Robot front cover, shaped as a face with brow, cheeks and chin. It carries lamps and cameras, about 2 kg. Millimetres: x forward, y left, z up from ground.

It closes the body's front end at x 243, 490 wide, z 150–543. The aluminium bulkhead there has flanges that reach forward inside the cover's top and bottom walls, with M4 threads at x 261: top y ±85, ±165; bottom y 0, ±130.

Front openings (y, z): camera 95x35 at 0, 483; eyes Ø99 at ±92, 366; pegs Ø8 at ±150, 420; mouth Ø10 at 0, 239; leads Ø8 at 0, 175, ±191, 175 and -103, 193.

Sides (x, z): 34 square camera at 282, 489; eight 48x4 slots, pitch 8.5, round 281, 398. Left: four 24x4 slots, same pitch, round 272, 260. Right: Ø16 sockets with 14 flats at 272, 336 and 271, 295.

Top (x, y): latch 42x48 at 272, 0; pole sleeve Ø13 at 327, -146.

Sun, rain, -10 to 35 °C. 40 yearly.

Forty a year doesn't pay for an injection mould of this size, so the shell is vacuum formed over one raised tool. ASA is chosen for sun.

Forming sets the shape. Top, bottom and side walls lean in by 3°, so the shell draws forward off its tool. The front is bowed in plan, and brow, shoulder and chin are creases across it, which also stiffen the 2.8 mm wall. It reaches x 356 at the cheek and recedes to about x 300 at the foot.

Openings are routed from the front, both sides and the top, and the three lower screw holes from below. The socket holes keep their flats, so a turned key can't spin the switch.

The M4 screws pass through 5.5 mm holes. The outer ones are 165 mm from the middle, and over 40 K the plastic moves 0.44 mm there against aluminium. The holes allow 0.75 mm. The rim stops 1 mm ahead of the bulkhead, which leaves a seam for sponge.

CAD program (CadQuery, mm):

```python
"""Face shell."""

import math
import cadquery as cq

HALF_W = 245
FRONT_X = 243
FLOOR_Z, TOP_Z = 150, 543  # bottom and top of the body's front end
DRAFT = 3  # degrees that the top, bottom and side walls lean in
FACE_WALL, FACE_RIM_X = 2.8, FRONT_X + 1  # sponge fills the seam between the rim and the body's front end
FACE_SCREW_HOLE = 5.5
RIM_BAND, RIM_STEP = 3, 12  # the side wall keeps its full width over the band, then steps in to the chin
FACE_ROWS = [
    (546, 321, 277, 0, 13, 0),
    (511, 353, 312, 0, 14, 4),  # brow
    (455, 353, 312, 0, 14, 6),  # camera band
    (433, 356, 324, 0, 18, 7),  # shoulder
    (355, 356, 325, 0, 20, 50),  # cheek
    (285, 350, 315, 0, 22, 1.8), (282, 347.5, 312.5, 0, 22, 1.8),  # seam
    (274, 346, 311, 0, 22, 4),
    (224, 335, 293, 5, 20, 4), (215, 339, 298, 0, 18, 4),  # chin and ledge
    (199, 335, 294, 0, 16, 5), (189, 319, 280, 0, 14, 5),  # lamp recess
    (147, 299, 270, 0, 12, 0),
]
FACE_EDGE = 6
VISOR_PEGS = [(y, 420) for y in (-150, 150)]
EYE_Y = 92
EYE_Z = 366
EYE_BOARD_D = 96
MOUTH_LENS_Z = 239
CAMERA_Z = 483
FRONT_BEZEL = (94, 34)
SIDE_CAMERA = (282, 489)
SIDE_BEZEL = 33
FRONT_CAMERA_X = 338
GRILLE, SLOTS, SLOT_PITCH, SLOT = (281, 398), 8, 8.5, (48, 4)
INLET, INLET_SLOTS, INLET_SLOT = (272, 260), 4, 24  # low in the left wall
CHARGE_AT, KEY_AT, SOCKET_D, SOCKET_FLATS = (272, 336), (271, 295), 16, 14
LAMP = (76, 25, 9)
LAMP_Z = 175
CORNER_LAMP, CORNER_LAMP_TURN = (306, 194), 19
LEAD_HOLE = 8
LIDAR_AT = (354, -103)
LIDAR_LEAD_Z = 193
CREST = (15, 511, 531, 355)  # half width, foot, ridge, front
POLE_AT = (327, -146)
POLE_HOLE = 14
STRIKER = (282, 515)
STRIKER_SPAN = 28


def slope(degrees):
    return math.tan(math.radians(degrees))


def oblongs(places, w, h, r):
    """Rectangles with rounded corners, centred on the places."""
    return cq.Sketch().push(places).rect(w, h).reset().vertices().fillet(r)


def blended(rows):
    """Splits a profile into straight runs and the curves that round its creases: lists of (row, direction)."""
    mix = lambda p, q, f: [a + (b - a) * f for a, b in zip(p, q)]
    way = lambda p, q: [b - a for a, b in zip(p, q)]
    runs, start = [], rows[0]
    for before, here, after in zip(rows, rows[1:], rows[2:]):
        enter, leave = (mix(here, other, here[-1] / math.dist(here[:2], other[:2])) for other in (before, after))
        runs.append([(start, way(before, here)), (enter, way(before, here))])
        runs.append([(enter, way(before, here)), (mix(here, mix(enter, leave, 0.5), 0.5), way(enter, leave)), (leave, way(here, after))])
        start = leave
    return runs + [[(start, way(*rows[-2:])), (rows[-1], way(*rows[-2:]))]]


def skinned(runs):
    """One solid through runs of sections, each run starting where the last one ends."""
    walls = [face for run in runs for face in cq.Workplane(obj=cq.Solid.makeLoft(run)).faces("not |Z").vals()]
    ends = [cq.Face.makeFromWires(wire) for wire in (runs[0][0], runs[-1][-1])]
    return cq.Solid.makeSolid(cq.Shell.makeShell([ends[0], *walls, ends[1]])).fix()


def bowed_front(nose_x, corner_x, wall_at, lean, r):
    """The left corner of a bowed front: its points on the side wall, at mid-corner and on the bow. wall_at(x) is the side wall's y."""
    sag, half = nose_x - corner_x, wall_at(corner_x)
    bow = (half * half + sag * sag) / (2 * sag)
    pole, way, out = cq.Vector(nose_x - bow, 0), cq.Vector(1, -lean).normalized(), cq.Vector(lean, 1).normalized()
    start = cq.Vector(0, wall_at(0)) - out * r
    along = (pole - start).dot(way)
    centre = start + way * (along + math.sqrt((bow - r) ** 2 - (pole - start).Length ** 2 + along ** 2))
    ahead = (centre - pole).normalized()
    points = centre + out * r, centre + (out + ahead).normalized() * r, centre + ahead * r
    return [(p.x, p.y) for p in points]


def flipped(point):
    return point[0], -point[1]


def side_wall(x):
    return HALF_W - slope(DRAFT) * (x - FRONT_X)


def face_section(row, way, wall):
    """One plan section of the face, or of the surface that lies wall under it."""
    z, nose_x, corner_x, inset, r, _ = row
    normals = [cq.Vector(rate, -way[0]).normalized() for rate in (way[1], way[2], -way[3])]
    rise = -wall * (normals[0].x + normals[1].x) / 2
    nose_in, corner_in, side_in = ((wall + n.x * rise) / n.y for n in normals)
    nose_x, corner_x = nose_x - nose_in, corner_x - corner_in + 0.3 * wall
    rim, step_x, back_x = lambda x: side_wall(x) - wall, FRONT_X + RIM_BAND, FRONT_X - 12
    chin = lambda x: side_wall(x) - inset - side_in
    a, b, c = bowed_front(nose_x, corner_x, chin, slope(DRAFT), r - wall)
    p0, p1, p2 = (back_x, rim(back_x)), (step_x, rim(step_x)), (step_x + RIM_STEP, chin(step_x + RIM_STEP))
    f = flipped
    return (
        cq.Workplane("XY", origin=(0, 0, z + rise))
        .moveTo(*f(p0))
        .lineTo(*p0)
        .lineTo(*p1)
        .lineTo(*p2)
        .lineTo(*a)
        .threePointArc(b, c)
        .threePointArc((nose_x, 0), f(c))
        .threePointArc(f(b), f(a))
        .lineTo(*f(p2))
        .lineTo(*f(p1))
        .close()
        .val()
    )


def face_loft(wall=0.0):
    """The face's front and sides as a solid, running on past its top, bottom and back."""
    return skinned([[face_section(row, way, wall) for row, way in run] for run in blended(FACE_ROWS)])


def face_end(top, wall=0.0):
    """The plane of the face's top or bottom wall, facing out."""
    way = 1 if top else -1
    plane = cq.Plane(origin=(FRONT_X, 0, TOP_Z if top else FLOOR_Z), xDir=(0, 1, 0), normal=(slope(DRAFT), 0, way))
    return cq.Workplane(plane).workplane(offset=-wall)


def face_body(wall=0.0, back_x=FACE_RIM_X):
    """The face as a solid, closed by its drafted top and bottom with rounded edges."""
    front = cq.Workplane("YZ", origin=(back_x, 0, 0)).rect(2000, 2000).extrude(1000)
    body = cq.Workplane(obj=face_loft(wall)).intersect(front, clean=False)
    for top, cap in ((True, ">Z"), (False, "<Z")):
        body = body.intersect(face_end(top, wall).rect(2000, 2000).extrude(-1000), clean=False)
        body = body.faces(cap).edges("not <X").fillet(FACE_EDGE - wall)
    return body


SIDES = (-1, 1)  # right, left

FACE_TOP_SCREWS = [(y, -18) for y in (-165, -85, 85, 165)]
FACE_BOTTOM_SCREWS = [(y, 18) for y in (-130, 0, 130)]
LAMP_LEADS = [(round(s * (CORNER_LAMP[1] - LAMP[2] * math.sin(math.radians(CORNER_LAMP_TURN)))), LAMP_Z) for s in (-1, 0, 1)]
FACE_HOLES = [*((y, z, LEAD_HOLE) for y, z in LAMP_LEADS + VISOR_PEGS), *((s * EYE_Y, EYE_Z, EYE_BOARD_D + 3) for s in SIDES),
              (0, MOUTH_LENS_Z, 10), (LIDAR_AT[1], LIDAR_LEAD_Z, LEAD_HOLE)]
FRONT_OPENING = (FRONT_BEZEL[0] + 1, FRONT_BEZEL[1] + 1, 3.5)  # width, height, corner radius
SIDE_OPENING = (SIDE_BEZEL + 1, SIDE_BEZEL + 1, 2)
SOCKET_OPENING = (SOCKET_D + 0.4, SOCKET_FLATS + 0.4, 5)  # its flats keep the switch and the socket from turning
STRIKER_OPENING = (42, STRIKER_SPAN + 20, 5)
GRILLES = [(s, x, length, [z + (k - (n - 1) / 2) * SLOT_PITCH for k in range(n)]) for s, (x, z), length, n in ((-1, GRILLE, SLOT[0], SLOTS), (1, GRILLE, SLOT[0], SLOTS), (1, INLET, INLET_SLOT, INLET_SLOTS))]

shell = face_body().cut(face_body(FACE_WALL, FRONT_X - 8))

# front camera and striker
shell = shell.cut(
    cq.Workplane("YZ", origin=(FRONT_CAMERA_X, 0, 0)).placeSketch(oblongs([(0, CAMERA_Z)], *FRONT_OPENING)).extrude(40)
)
shell = shell.cut(
    cq.Workplane("XY", origin=(0, 0, TOP_Z - 15)).placeSketch(oblongs([(STRIKER[0] - 10, 0)], *STRIKER_OPENING)).extrude(20)
)

# round holes in the front
for y, z, d in FACE_HOLES:
    shell = shell.cut(cq.Workplane("YZ", origin=(FRONT_X + 30, y, z)).circle(d / 2).extrude(100))

# side cameras and grilles
for s in SIDES:
    wall_at = (0, s * (HALF_W - 4) + 6, 0)
    shell = shell.cut(cq.Workplane("XZ", origin=wall_at).placeSketch(oblongs([SIDE_CAMERA], *SIDE_OPENING)).extrude(12))
    for side, x, length, heights in GRILLES:
        if side == s:
            slots = oblongs([(x, z) for z in heights], length, SLOT[1], SLOT[1] / 2 - 0.01)
            shell = shell.cut(cq.Workplane("XZ", origin=wall_at).placeSketch(slots).extrude(12))

# charging socket and key switch
shell = shell.cut(
    cq.Workplane("XZ", origin=(0, -HALF_W, 0)).placeSketch(oblongs([CHARGE_AT, KEY_AT], *SOCKET_OPENING)).extrude(-10)
)

# pole
shell = shell.cut(cq.Workplane("XY", origin=(*POLE_AT, CREST[1] - 1)).circle(POLE_HOLE / 2).extrude(30))

# screws in the top and bottom walls
for top, screws in ((True, FACE_TOP_SCREWS), (False, FACE_BOTTOM_SCREWS)):
    shell = shell.cut(face_end(top).pushPoints(screws).circle(FACE_SCREW_HOLE / 2).extrude(5, both=True))

result = shell
```
